- Bottom of a robot's goods showcase. It shields the battery and its switches below from spilt drinks and carries the lower door latches.
- Datum: robot centre, y rearward, heights from this part's underside.
- Steel tubes 30 square are welded on top: two along x ±200, one across at y -222.
- Five bolt sleeves, 13 bore: (0, -222), (±200, 110), (±200, 255).
- Latches bolt to upright faces at x ±250, 18 high, with M4 screws at y -58.5, 0.5, 29.5 and 88.5. Each may be tugged outward with 200 N.
- The front cover screws on with M4 at x ±181, 12 high; its inside is at y -313.8.
- The rear wall's inside is at x ±266.8 and y 308.8, with corner radius 38.8.
- Cable trunks pass through rubber grommets, 19 bore, for 24 holes: (±236, 289).
- Front posts: M6 screws from below at (±222, -262) and (±269.8, -262), with heads 3.3 high, clear of the lidar.
- Rear posts: M6 screws at (±214, 276) and (±256, 276). Their heads bear 26 high, and they go in from below through this part.
- The front doors' pins, M6, reach down into this part at (±266.5, -225).
- The latches' leads pass through the upright faces at y -39 and 69, 18 high. A cable clip is screwed to each face with M4 at y 135, 22 high.
- The showcase's floor lies on the tubes, its underside 32 high.
- A lidar turns 4 below; nothing of this part may hang down.
- 200 a year.

Shield, latch carrier and base for the welded tubes can be one sheet. I take 2 mm DC01, laser-cut and folded, then welded and coated with the tubes. It stays closed over battery and switches except for bolts, screws and cables.

All flanges point up, because of the lidar. Two sills, 31.5 high and 356 long, stand at x ±250 for the latches. A 200 N tug acts 16 mm above the sheet. Over the 59 mm between a latch's screws that gives 200 x 16 / (59 x 2² / 6) = 81 MPa, which this steel takes. Outside the sills the sheet is cut away.

A 22 mm chin in front takes the cover's screws. M4 nuts for chin and latches are clinched into 5.4 holes while the blank is flat. The rear outline follows the wall's inside, ready for welding.

The model, in FreeCAD:

```python
"""Pan. Heights here are from the ground: its underside is at 464."""

import math
import FreeCAD as App
import Part
from FreeCAD import Vector

SIDES = (1, -1)
UP = Vector(0, 0, 1)
DOWN = Vector(0, 0, -1)
AHEAD = Vector(0, -1, 0)
CLEAR = {3: 3.4, 4: 4.5, 5: 5.5, 6: 6.6, 8: 9}  # clearance holes
CLINCH_HOLE = {3: 4.2, 4: 5.4, 8: 10.5}
HALF = 268
FRONT = -315
REAR = 310
CORNER_R = 40
FLAT, CORNER_Y = HALF - CORNER_R, REAR - CORNER_R
SKIN = 1.2
CASE_Z = 464
FRAME_X = 200
FRAME_FRONT = -222
FRAME_REAR = 255
SPACER_SPOTS = [(0, FRAME_FRONT), *((s * FRAME_X, y) for y in (110, FRAME_REAR) for s in SIDES)]
PAN_T = 2
BEAM = 30
FLOOR_T = 2
SILL_X = 250
NOTCH_Y = 157
PAN_TOP = CASE_Z + PAN_T
FLOOR_Z = PAN_TOP + BEAM + FLOOR_T
FOOT_T = 6
SLEEVE_BORE = 13
SHOULDER_X = 283
POST_FRONT = -268
POST_FACE = -241
POST_IN = 216
REAR_POST_IN = 208
POST_OUT = SHOULDER_X - SKIN
PORT_BOSS = 12
FRONT_PORTS = [(POST_IN + PORT_BOSS / 2, POST_FRONT + PORT_BOSS / 2), (POST_OUT - PORT_BOSS, POST_FRONT + PORT_BOSS / 2)]
REAR_PORTS = [(REAR_POST_IN + PORT_BOSS / 2, CORNER_Y + PORT_BOSS / 2), (HALF - PORT_BOSS, CORNER_Y + PORT_BOSS / 2)]
TRUNK_AT = (236, 289)
TRUNK_D = 24
SILL_SCREW_Y = 135
SILL_SCREW_Z = 486
DOOR_X = 266.5
SEAM_Y = 15
LEAF_REACH = 240
FRONT_SEAT = PAN_TOP + FOOT_T
LATCH_OFF = 30
LATCH_Z = 482
LATCH_EARS = (-15.5, 43.5)
LATCH_LEAD = 24
LATCH_LEAD_D = 12


def pair(x, y, z, way=UP):
    """A place on the right and its mirror on the left."""
    return [(Vector(s * x, y, z), Vector(s * way.x, way.y, way.z)) for s in SIDES]


def symmetric(points):
    """One half of an outline, completed by its mirror."""
    return [*points, *((-p[0], *p[1:]) for p in reversed(points))]


def outline(points):
    """A face through (x, y) or (x, y, radius) corners."""
    corners, ends = [Vector(*p[:2]) for p in points], []
    for k, (corner, point) in enumerate(zip(corners, points)):
        radius = point[2] if len(point) > 2 else 0
        back = (corners[k - 1] - corner).normalize()
        on = (corners[(k + 1) % len(corners)] - corner).normalize()
        half = back.getAngle(on) / 2
        reach = radius / math.tan(half)
        middle = corner + (back + on).normalize() * (radius / math.sin(half) - radius) if radius else None
        ends.append((corner + back * reach, middle, corner + on * reach))
    edges = []
    for (start, middle, end), (following, _, _) in zip(ends, ends[1:] + ends[:1]):
        if middle is not None:
            edges.append(Part.Arc(start, middle, end).toShape())
        if (following - end).Length > 1e-6:
            edges.append(Part.LineSegment(end, following).toShape())
    return Part.Face(Part.Wire(edges))


def inset(points, t):
    """The same path, t further to its left."""
    corners = [Vector(*p[:2]) for p in points]
    lefts = [UP.cross(b - a).normalize() for a, b in zip(corners, corners[1:])]
    moved = [c + (a + b) * (t / (1 + a.dot(b))) for c, a, b in zip(corners, lefts[:1] + lefts, lefts + lefts[-1:])]
    return [(p.x, p.y) for p in moved]


def folded(points, t):
    """The section of a sheet that lies to the left of the path. A corner's third number is its inside radius, else t."""
    near, far = [p[:2] for p in points], inset(points, t)
    for k in range(1, len(points) - 1):
        a, b, c = (Vector(*p[:2]) for p in points[k - 1:k + 2])
        radius, turns_left = points[k][2] if len(points[k]) > 2 else t, (b - a).cross(c - b).z > 0
        near[k], far[k] = (*near[k], radius + t * turns_left), (*far[k], radius + t * (not turns_left))
    return outline(near + far[::-1])


def holes(places, d, depth=12):
    """Holes along the shanks of the screws at these places."""
    return [Part.makeCylinder(d / 2, depth, place, way * -1) for place, way in places]


LATCH_LEADS = [(Vector(s * SILL_X, SEAM_Y - way * (LATCH_OFF + LATCH_LEAD), LATCH_Z), Vector(s, 0, 0)) for way in SIDES for s in SIDES]
LOW_PINS = pair(DOOR_X, SEAM_Y - LEAF_REACH, FRONT_SEAT)
CASE_SEATS = [(Vector(x, y, FLOOR_Z), UP) for x, y in SPACER_SPOTS]
FRONT_FOOT_SCREWS = [screw for port in FRONT_PORTS for screw in pair(*port, CASE_Z, DOWN)]
REAR_FOOT_SCREWS = [screw for port in REAR_PORTS for screw in pair(*port, FLOOR_Z - FLOOR_T - FOOT_T)]
LATCH_SCREWS = [(Vector(s * (SILL_X + 3), SEAM_Y - way * (LATCH_OFF + x), LATCH_Z), Vector(s, 0, 0)) for way in SIDES for s in SIDES for x in LATCH_EARS]
SILL_SCREWS = pair(SILL_X, SILL_SCREW_Y, SILL_SCREW_Z, Vector(1, 0, 0))
CHIN_SCREWS = pair(181, FRONT, CASE_Z + 12, AHEAD)
FASCIA_PLAN = symmetric([(-SHOULDER_X, POST_FACE - 2), (-SHOULDER_X, -273), (-262, -281), (-FLAT, FRONT)])
PAN_LEADS = pair(*TRUNK_AT, CASE_Z, DOWN)

inner, ear = inset(FASCIA_PLAN, SKIN), SEAM_Y - LEAF_REACH + 14

# closed over battery and switches, to keep spills off them
plate = outline(symmetric([(FLAT + 3.5, FRONT + 6), (-inner[2][0] - 1, inner[2][1]), (POST_OUT, inner[1][1] + 0.5, 2), (POST_OUT, ear, 6), (SILL_X - 7, ear, 2), (SILL_X - 7, NOTCH_Y - 4, 2),
                           (HALF - SKIN, NOTCH_Y - 4), (HALF - SKIN, REAR - SKIN, CORNER_R - SKIN)]))
plate.translate(Vector(0, 0, CASE_Z))
pan = plate.extrude(Vector(0, 0, PAN_T))

# the sills behind the doors
sills = folded(symmetric([(-SILL_X, PAN_TOP + BEAM - 0.5), (-SILL_X, CASE_Z)]), PAN_T)
sills.Placement = App.Placement(Vector(0, NOTCH_Y - 8, 0), App.Rotation(Vector(1, 0, 0), 90))
sills = sills.extrude(Vector(0, -(NOTCH_Y - 8 - ear - 4), 0))

chin = folded([(FRONT + SKIN, CASE_Z + 22), (FRONT + SKIN, CASE_Z), (FRONT + 10, CASE_Z)], PAN_T)
chin.Placement = App.Placement(Vector(-(FLAT - 10), 0, 0), App.Rotation(Vector(1, 1, 1), 120))
chin = chin.extrude(Vector(2 * (FLAT - 10), 0, 0))

pan = pan.fuse(sills).fuse(chin).removeSplitter()

pan = pan.cut([
    *holes(CASE_SEATS, SLEEVE_BORE, 40),
    *holes(FRONT_FOOT_SCREWS, CLEAR[6]),
    *holes(LOW_PINS, CLEAR[8]),
    *holes(PAN_LEADS, TRUNK_D),
    *holes(REAR_FOOT_SCREWS, 12, BEAM),  # for the screws and their key
    *holes(CHIN_SCREWS, CLINCH_HOLE[4]),
    *holes(LATCH_SCREWS, CLINCH_HOLE[4]),
    *holes(LATCH_LEADS, LATCH_LEAD_D),
    *holes(SILL_SCREWS, CLEAR[4]),
])

result = pan
Part.show(result)
```
